- Foot of a floor-mounted welding robot: carries the turning column and takes in the cables.
- Datum: turning axis at floor level; x back, y right, z up, in mm.
- Floor: four M16 bolts, 290 square.
- Column reducer: Ø167 spigot seated at z 200, twelve M10 on Ø136 from 15°, 6 mm pin at x 68; grease leaves it at y 49.
- Cable tube: Ø55 on the axis, flange at z 178, four M5 on Ø72.
- Turn stop: foot at z 152; M10 at x 210, M12 at x 165, y ±51.
- Connector plate: face x 230; M5 at y ±92, z 26/91/156.
- Battery cover: face y −106; M4 at x 129/216, z 38/139.
- Harness grommet: Ø48 at x 121, y −25, z 78.
- Bottom cover: Ø262, six M4 on Ø247.
- Loads: 2.5 kN m tilting; one 50 kN blow on the stop.
- IP54; 400 a year.

The base stands still on the floor, so its weight costs nothing in use. Cast iron is cheap and stiff, and a sand casting round one core gives the cable room and all the bosses together.

A cone narrows from Ø306 at the foot to about Ø264 under the column, with a wall of 9 to 10 mm. The tilting load puts only 2,500,000 / (π × 127.5² × 9) = 5 MPa on the upper wall, so strength doesn't set its thickness. A box behind the cone carries the connectors, battery cover and stop.

The box's roof is 26 mm thick under the stop's two M12 screws, which gives them full thread. The stop's foot sits in a milled pocket, so the pocket's walls share the blow with the screws.

Only four milled corner pads touch the floor. An inner post holds the harness grommet, and a drilled way leads the grease to a plug on the right.

The mould parts at z 14, so the battery cover's cast pad runs down to there with the 1.5° draft, from y −111.5 at the parting to y −108 at its top (133 × tan 1.5° = 3.5 mm). A pad only as high as the cover would start at z 30, stand 1.4 mm proud of the box just below it and lock the pattern in the sand. The cover's face is milled to y −106 from z 29 up, where the cutter clears the corner pads; below that the cast pad stays as a ledge 5 mm proud, 2 mm under the cover's edge.

The part in build123d (millimetres):

```python
"""Base."""

import math
from collections import namedtuple
from functools import cache
from build123d import *

DRAFT = 1.5  # of the sand patterns, degrees
STOCK = 3  # on cast faces that are machined
LEAD = 0.5  # lead-in chamfer of seats and spigots
PLAY = 0.04  # off the diameter of a spigot
PITCH = {3: 0.5, 4: 0.7, 5: 0.8, 6: 1, 8: 1.25, 10: 1.5, 12: 1.75}
CLEARANCE = {3: 3.4, 4: 4.5, 5: 5.5, 6: 6.6, 8: 9, 10: 11, 12: 13.5}
COUNTERBORE = {3: 6, 4: 8, 5: 10, 6: 11, 8: 15, 10: 18, 12: 20}


def point(axis, s, u=0, v=0):
    return Vector(*{"X": (s, u, v), "Y": (u, s, v), "Z": (u, v, s)}[axis[-1]])


def sign(face):
    return -1 if face[0] == "-" else 1


def normal(face):
    return point(face, sign(face))


def across(axis, p):
    return tuple(round(c, 4) for name, c in zip("XYZ", p) if name != axis[-1])


def facing(face, s, u=0, v=0, x=None):
    """The place of a piece whose own z looks the way of face."""
    return Plane(point(face, s, u, v), x_dir=normal(x) if x else point(face, 0, 1), z_dir=normal(face)).location


def seen(place, face, spots):
    """Where the hole pattern of a placed unit falls on the piece that carries it."""
    return [across(face, (place * Pos(u, v)).position) for u, v in spots]


def polar(r, angle, at=(0, 0)):
    return (at[0] + r * math.cos(math.radians(angle)), at[1] + r * math.sin(math.radians(angle)))


def ring(count, circle_d, start=0, at=(0, 0)):
    return [polar(circle_d / 2, start + k * 360 / count, at) for k in range(count)]


def grid(us, vs):
    return [(u, v) for u in us for v in vs]


def disc(d, at=(0, 0)):
    return [(*at, d / 2)]


def oblong(u0, u1, v0, v1, r=0):
    return [(u0 + r, v0 + r, r), (u1 - r, v0 + r, r), (u1 - r, v1 - r, r), (u0 + r, v1 - r, r)]


def rounded(corners):
    """The outline of a polygon whose corners (u, v) or (u, v, r) are rounded."""
    if sum(a[0] * b[1] - b[0] * a[1] for a, b in zip(corners, corners[1:] + corners[:1])) < 0:
        corners = corners[::-1]
    outline = []
    for before, here, after in zip(corners[-1:] + corners[:-1], corners, corners[1:] + corners[:1]):
        p, r = Vector(*here[:2]), here[2] if len(here) > 2 else 0
        a, b = (Vector(*before[:2]) - p).normalized(), (Vector(*after[:2]) - p).normalized()
        centre = p + (a + b).normalized() * (r / math.sin(math.radians(a.get_angle(b)) / 2)) if r else p
        outline.append((centre.X, centre.Y, math.copysign(r, b.cross(a).Z)))
    return outline


def grown(outline, by):
    return [(u, v, r + by) for u, v, r in outline]


def arcs(outline):
    """Each corner of an outline as (u, v, r, first angle, sweep)."""
    if len(outline) == 1:
        return [(*outline[0], 0, 360)]
    normals = [math.degrees(math.atan2(b[1] - a[1], b[0] - a[0]) - math.acos((a[2] - b[2]) / math.dist(a[:2], b[:2]))) for a, b in zip(outline, outline[1:] + outline[:1])]
    return [(*c, come, (go - come) % 360 - 360 * (c[2] < 0)) for c, come, go in zip(outline, normals[-1:] + normals[:-1], normals)]


def sketch(axis, s, outline):
    if len(outline) == 1:
        return Face(Wire.make_circle(outline[0][2], Plane(point(axis, s, *outline[0][:2]), x_dir=point(axis, 0, 1), z_dir=point(axis, 1))))
    corners = [[point(axis, s, *polar(r, first + k * sweep / 2, (u, v))) for k in range(3)] for u, v, r, first, sweep in arcs(outline)]
    edges = []
    for here, after in zip(corners, corners[1:] + corners[:1]):
        if (here[0] - here[2]).length > 1e-6:
            edges.append(Edge.make_three_point_arc(*here))
        if (here[2] - after[0]).length > 1e-6:
            edges.append(Edge.make_line(here[2], after[0]))
    return Face(Wire(edges))


def pad(axis, a, b, outline, mode=Mode.ADD):
    return extrude(sketch(axis, a, outline), abs(b - a), dir=point(axis, 1 if b > a else -1), mode=mode)


def pocket(axis, a, b, outline):
    return pad(axis, a, b, outline, Mode.SUBTRACT)


def tapered(axis, outline, levels, edge=0, mode=Mode.ADD):
    """The outline drawn through levels (s, inset); edge rounds the last one."""
    solid = loft([sketch(axis, s, grown(outline, -inset)) for s, inset in levels], ruled=True, mode=Mode.PRIVATE).solid()
    if edge:
        solid = solid.fillet(edge, solid.faces().sort_by(Axis((0, 0, 0), point(axis, levels[-1][0] - levels[0][0])))[-1].edges())
    if mode != Mode.PRIVATE:
        add(solid, mode=mode)
    return solid


def drafted(axis, a, b, outline, edge=0, parting=None, mode=Mode.ADD):
    """A cast feature that narrows from a to b, or both ways from the parting."""
    slope = math.tan(math.radians(DRAFT))
    if parting is None:
        return tapered(axis, outline, [(a, 0), (b, abs(b - a) * slope)], edge, mode)
    solid = drafted(axis, parting, a, outline, edge, mode=Mode.PRIVATE).fuse(drafted(axis, parting, b, outline, edge, mode=Mode.PRIVATE))
    if mode != Mode.PRIVATE:
        add(solid, mode=mode)
    return solid


def broken(profile):
    """A turned profile (diameter, s) with the chamfers (diameter, s, size) worked in."""
    points = []
    for before, here, after in zip(profile[-1:] + profile[:-1], profile, profile[1:] + profile[:1]):
        for other in (before, after) if len(here) > 2 else (None,):
            k = here[2] / math.hypot((other[0] - here[0]) / 2, other[1] - here[1]) if other else 0
            points.append(tuple(h + k * (o - h) for h, o in zip(here[:2], other or here)))
    return points


def turned(axis, profile, at=(0, 0), mode=Mode.ADD):
    section = Face(Wire.make_polygon([point(axis, s, at[0] + d / 2, at[1]) for d, s in broken(profile)]))
    return revolve(section, Axis(point(axis, 0, *at), point(axis, 1)), mode=mode)


Seat = namedtuple("Seat", "name face top floor outline lead", defaults=(0,))  # a faced area, pocket or bore; lead chamfers its mouth at top
Holes = namedtuple("Holes", "name face s spots d depth thread head sink reamed through", defaults=(0, 0, 0, 0, False, False))


def drilled(name, face, s, spots, d, depth):
    return Holes(name, face, s, spots, d, depth, through=True)


def cleared(name, face, s, spots, m, depth, sink=0):
    """Clearance holes for screws, counterbored by sink."""
    return Holes(name, face, s, spots, CLEARANCE[m], depth, head=COUNTERBORE[m] * (sink > 0), sink=sink, through=True)


def tapped(name, face, s, spots, m, depth, through=False, spare=3):
    """Tapped holes; a blind one is drilled spare pitches deeper."""
    return Holes(name, face, s, spots, round(m - PITCH[m], 1), depth + spare * PITCH[m] * (not through), thread=m, sink=depth, through=through)


def reamed(name, face, s, spots, d, depth):
    """Dowel holes; the drill goes 1 deeper than the reamer."""
    return Holes(name, face, s, spots, round(d - 0.2, 1), depth + 1, head=d, sink=depth, reamed=True)


def feature_solids(f):
    down = -sign(f.face)
    if isinstance(f, Seat):
        levels = [(f.top, -f.lead), (f.top + down * f.lead, 0), (f.floor, 0)]
        return [tapered(f.face, f.outline, levels, mode=Mode.PRIVATE) if f.lead else pad(f.face, f.top, f.floor, f.outline, Mode.PRIVATE)]
    mouth = f.thread or f.head
    steps = [(mouth, 0), (mouth, f.sink)] + [(f.d, f.sink), (f.d, f.depth)] * (f.depth > f.sink) if mouth else [(f.d, 0), (f.d, f.depth)]
    hole = turned(f.face, [(d, f.s + down * deep) for d, deep in [(0, 0), *steps, (0, f.depth)]], mode=Mode.PRIVATE)
    return [hole.moved(Location(point(f.face, 0, *spot))) for spot in f.spots]


def machine(features):
    for f in features:
        if isinstance(f, Seat):
            add(feature_solids(f), mode=Mode.SUBTRACT)
    for face in dict.fromkeys(f.face for f in features if isinstance(f, Holes)):
        add([hole for f in features if isinstance(f, Holes) and f.face == face for hole in feature_solids(f)], mode=Mode.SUBTRACT)


GROOVE_DEPTH = 1.6
GROOVE_WIDTH = 2.8
PLUG_THREAD = 10
Cycloid = namedtuple("Cycloid", "name d flange circle count screw sink pilot out_d out out_circle out_screw centre sun crank ratio grams")
J1_UNIT = Cycloid("hollow cycloidal reducer size 100C 36.75:1 980 N m", 250, 46, 226, 16, 8, 11, 199, 167, 57, 136, 10, 58, 72, 62, 36.75, 19500)
J2_UNIT = Cycloid("cycloidal reducer size 110E 121:1 1078 N m", 244, 24, 224, 12, 10, 0, 182, 150, 58, 120, 10, 24, 18, 45, 121, 17400)
J3_UNIT = Cycloid("cycloidal reducer size 40E 121:1 412 N m", 190, 24, 175, 16, 8, 0, 160, 128, 54, 100, 8, 24, 18, 38, 121, 9300)
GREASE_WAYS = {J1_UNIT: (0, -49), J2_UNIT: (-30, 0), J3_UNIT: (-26, 0)}  # through the output, to the drain: new grease enters at the motor's side and flushes the unit


def output_spots(c):
    return ring(12, c.out_circle, 15)


def output_dowel(c):
    return [(c.out_circle / 2, 0)]


FOOT, FOOT_CORNER, ANCHOR_PITCH, ANCHOR_HOLE, ANCHOR_PAD = 350, 20, 290, 17.5, 50
FOOT_UNDER, FOOT_TOP, PAD_TOP, BASE_PARTING, SOLE = 4, 20, 28, 14, 72
CONE_FOOT_D, CONE_TOP_D, CONE_TOP, BASE_TOP, BASE_WALL = 306, 264, 150, 208, 9
BOX_END, BOX_HALF, BOX_TOP = 230, 105, 168
TYPE_PAD_HALF, TYPE_PAD_FACE, TYPE_PAD_TOP = 78, 163, 149  # the pad for the type plate
TYPE_PAD_WALL = 11  # it is cored out from inside
J1_SEAT = 257
J1_OUTPUT, BASE_CEILING, BASE_MOUTH = J1_SEAT - J1_UNIT.out, 178, 230
J1_PLACE = facing("-Z", J1_SEAT)
ANCHORS = grid((-ANCHOR_PITCH / 2, ANCHOR_PITCH / 2), (-ANCHOR_PITCH / 2, ANCHOR_PITCH / 2))
BOTTOM_COVER_D = 262
BOTTOM_SEAT = 5
BOTTOM_SPOTS = ring(6, 247)
REAR_WINDOW = oblong(-84, 84, 32, 150, 10)
REAR_SPOTS = grid((-92, 92), (26, 91, 156))
SIDE_FACE = -106
BATTERY_PAD, BATTERY_PAD_TOP = oblong(117.5, BOX_END + 5, SIDE_FACE - 5.5, -90, 4), 147  # the battery cover's cast pad, as wide as it is at the parting
SIDE_WINDOW = oblong(136, 213, 44, 133, 8)
SIDE_SPOTS = grid((129, 216), (38, 139))
J1_STOP_FROM, J1_STOP_TO, J1_STOP_SEAT, J1_STOP_ROOF, J1_STOP_SPOT = 150, 224, 152, 126, (210, 0)
J1_STOP_FOOT = rounded([(J1_STOP_FROM, -66, 9), (180, -66, 9), (J1_STOP_TO, -22, 9), (J1_STOP_TO, 22, 9), (180, 66, 9), (J1_STOP_FROM, 66, 9)])  # it lies in a pocket of the box's roof
J1_FOOT_SPOTS = grid((165,), (-51, 51))
POST_FROM, POST_TO, POST_EYE, COLLAR_BORE = 116, 126, (-25, 78), 48  # a grommet in this post holds the harness's fixed end
J1_DRAIN_WAY, J1_DRAIN, J1_DRAIN_FACE = seen(J1_PLACE, "Z", [GREASE_WAYS[J1_UNIT]])[0], (0, 189), 138
TUBE_D = 55
TUBE_SPOTS = ring(4, 72, 45)


def type_pad(wall=0):
    return oblong(wall - TYPE_PAD_HALF, TYPE_PAD_HALF - wall, 60, TYPE_PAD_FACE - wall, 8)


@cache
def base_skin():
    half, under = FOOT / 2, FOOT_UNDER - 2
    with BuildPart() as part:
        drafted("Z", under, FOOT_TOP, oblong(-half, half, -half, half, FOOT_CORNER), parting=BASE_PARTING)
        turned("Z", [(0, FOOT_TOP - 1), (CONE_FOOT_D, FOOT_TOP - 1), (CONE_TOP_D + 2, CONE_TOP), (CONE_TOP_D - 1, BASE_TOP + STOCK), (0, BASE_TOP + STOCK)])
        fillet(part.edges().filter_by(GeomType.CIRCLE).filter_by(lambda e: abs(e.radius - CONE_FOOT_D / 2) < 1), 10)
        for su, sv in grid((-1, 1), (-1, 1)):
            corner = lambda size: rounded([(su * (half - 0.4 - a), sv * (half - 0.4 - b), r) for a, b, r in ((0, 0, FOOT_CORNER), (size, 0, 8), (size, size, 8), (0, size, 8))])
            drafted("Z", FOOT_TOP, PAD_TOP + 2, corner(ANCHOR_PAD))
            drafted("Z", under, -STOCK, corner(SOLE))
        drafted("Z", BASE_PARTING, BOX_TOP, oblong(40, BOX_END + 2 * STOCK, -BOX_HALF - 2, BOX_HALF + 2, 8), edge=3)
        fillet(part.edges(Select.NEW).filter_by(lambda e: e.center().Z > FOOT_TOP + 0.5 and e.center().X < CONE_FOOT_D / 2 + 8), 6)  # the box blends into the cone
        drafted("Z", BASE_PARTING, BATTERY_PAD_TOP, BATTERY_PAD)  # from the parting up, so that the pattern lifts out
        drafted("Z", FOOT_TOP - 1, TYPE_PAD_TOP, type_pad(), edge=3)
        for side in (-1, 1):
            drafted("Z", BOX_TOP - 1, BASE_TOP, rounded([(223, side * 30, 6), (223, side * 89, 6), (178, side * 89, 6), (178, side * 75, 6)]), edge=2)
        drafted("Z", TYPE_PAD_TOP - 1, J1_DRAIN[1] + 14, oblong(-14, 14, 120, J1_DRAIN_FACE + STOCK + 1, 4), edge=2)  # boss of the grease drain
    return part.part


@cache
def base_room():
    floor, wall = FOOT_TOP - 4, 2 * BASE_WALL
    with BuildPart() as part:
        turned("Z", [(0, -30), (BASE_MOUTH, -30), (BASE_MOUTH, floor), (CONE_FOOT_D - wall, floor, 4), (CONE_TOP_D - wall, CONE_TOP), (CONE_TOP_D - wall - 2, BASE_CEILING + 14, 4), (190, BASE_CEILING + 14), (164, BASE_CEILING - STOCK), (0, BASE_CEILING - STOCK)])
        pad("Z", BASE_CEILING - 10, BASE_TOP + 30, disc(TUBE_D - 8))
        pad("X", 60, BOX_END - 14, oblong(-BOX_HALF + 12, BOX_HALF - 12, BASE_PARTING + 9, BOX_TOP - 12, 8))
        pad("X", BOX_END - 20, BOX_END + 30, REAR_WINDOW)
        pad("Y", -80, SIDE_FACE - 20, SIDE_WINDOW)
        pocket("Y", -72, 72, rounded([(POST_TO - 2, J1_STOP_ROOF), (190, J1_STOP_ROOF), (222, J1_STOP_ROOF + 10), (222, BOX_TOP), (POST_TO - 2, BOX_TOP)]))  # the roof is thicker under the stop
        pocket("X", POST_FROM, POST_TO, oblong(POST_EYE[0] - 40, POST_EYE[0] + 40, BASE_PARTING, BOX_TOP))
        pad("X", POST_FROM, POST_TO, disc(COLLAR_BORE, POST_EYE))
        pocket("Y", 70, 130, oblong(-10, 10, BASE_CEILING + 2, BASE_TOP, 4))  # rib round the drain
        drafted("Z", FOOT_TOP + 2, TYPE_PAD_TOP - TYPE_PAD_WALL, type_pad(TYPE_PAD_WALL), edge=4)
    return part.part


def base_blank():
    return base_skin() - base_room()


TOOLING_HOLES = drilled("tooling", "+Z", FOOT_TOP, grid((-88, 88), (163,)), 9, FOOT_TOP - FOOT_UNDER + 2)  # the casting is bolted to the mill by them
BASE_WORK = [
    *[Seat("sole", "-Z", -STOCK - 1, 0, oblong(u - 46, u + 46, v - 46, v + 46)) for u, v in ANCHORS],
    Seat("bottom cover seat", "-Z", -STOCK, BOTTOM_SEAT, disc(BOTTOM_COVER_D + 4)),
    Seat("ceiling", "-Z", BASE_CEILING - STOCK - 1, BASE_CEILING, disc(172)),
    Seat("O-ring recess", "-Z", BASE_CEILING, BASE_CEILING + GROOVE_DEPTH, disc(TUBE_D + 2 * GROOVE_WIDTH)),
    tapped("bottom cover", "-Z", BOTTOM_SEAT, BOTTOM_SPOTS, 4, 7, spare=2),
    tapped("cable tube", "-Z", BASE_CEILING, TUBE_SPOTS, 5, 12),
    Seat("top", "+Z", BASE_TOP + STOCK + 1, BASE_TOP, disc(CONE_TOP_D + 16)),
    Seat("reducer seat", "+Z", BASE_TOP, J1_OUTPUT, disc(J1_UNIT.out_d + PLAY), LEAD),
    Seat("cable tube bore", "+Z", J1_OUTPUT, BASE_CEILING - 1, disc(TUBE_D)),
    Seat("stop seat", "+Z", BOX_TOP, J1_STOP_SEAT, grown(J1_STOP_FOOT, PLAY), LEAD),
    *[Seat("anchor pad", "+Z", PAD_TOP + 3, PAD_TOP, oblong(u - 32 if u < 0 else u - 23, u + 23 if u < 0 else u + 32, v - 32 if v < 0 else v - 23, v + 23 if v < 0 else v + 32, 10)) for u, v in ANCHORS],
    TOOLING_HOLES,
    drilled("anchor bolts", "-Z", 0, ANCHORS, ANCHOR_HOLE, PAD_TOP),
    cleared("reducer", "+Z", J1_OUTPUT, seen(J1_PLACE, "Z", output_spots(J1_UNIT)), J1_UNIT.out_screw, J1_OUTPUT - BASE_CEILING),
    reamed("reducer dowel", "+Z", J1_OUTPUT, seen(J1_PLACE, "Z", output_dowel(J1_UNIT)), 6, 8),
    tapped("stop", "+Z", J1_STOP_SEAT, [J1_STOP_SPOT], 10, J1_STOP_SEAT - J1_STOP_ROOF, True),
    tapped("stop's foot", "+Z", J1_STOP_SEAT, J1_FOOT_SPOTS, 12, J1_STOP_SEAT - J1_STOP_ROOF, True),
    Holes("grease way", "+Z", J1_OUTPUT, [J1_DRAIN_WAY], 6, J1_OUTPUT - J1_DRAIN[1]),
    Seat("drain face", "+Y", J1_DRAIN_FACE + STOCK + 1, J1_DRAIN_FACE, oblong(-26, 26, J1_DRAIN[1] - 14, J1_DRAIN[1] + 24, 9)),
    Holes("grease drain", "+Y", J1_DRAIN_FACE, [J1_DRAIN], 8.5, J1_DRAIN_FACE - J1_DRAIN_WAY[1] + 3, thread=PLUG_THREAD, sink=12),
    Seat("rear face", "+X", BOX_END + 12, BOX_END, oblong(-125, 125, 0, 185)),
    tapped("connector plate", "+X", BOX_END, REAR_SPOTS, 5, 10),
    Seat("side face", "-Y", SIDE_FACE - 6, SIDE_FACE, oblong(116, 250, 29, 148, 7)),
    tapped("battery cover", "-Y", SIDE_FACE, SIDE_SPOTS, 4, 8),
]

with BuildPart() as part:
    add(base_blank())
    machine(BASE_WORK)

result = part.part
```
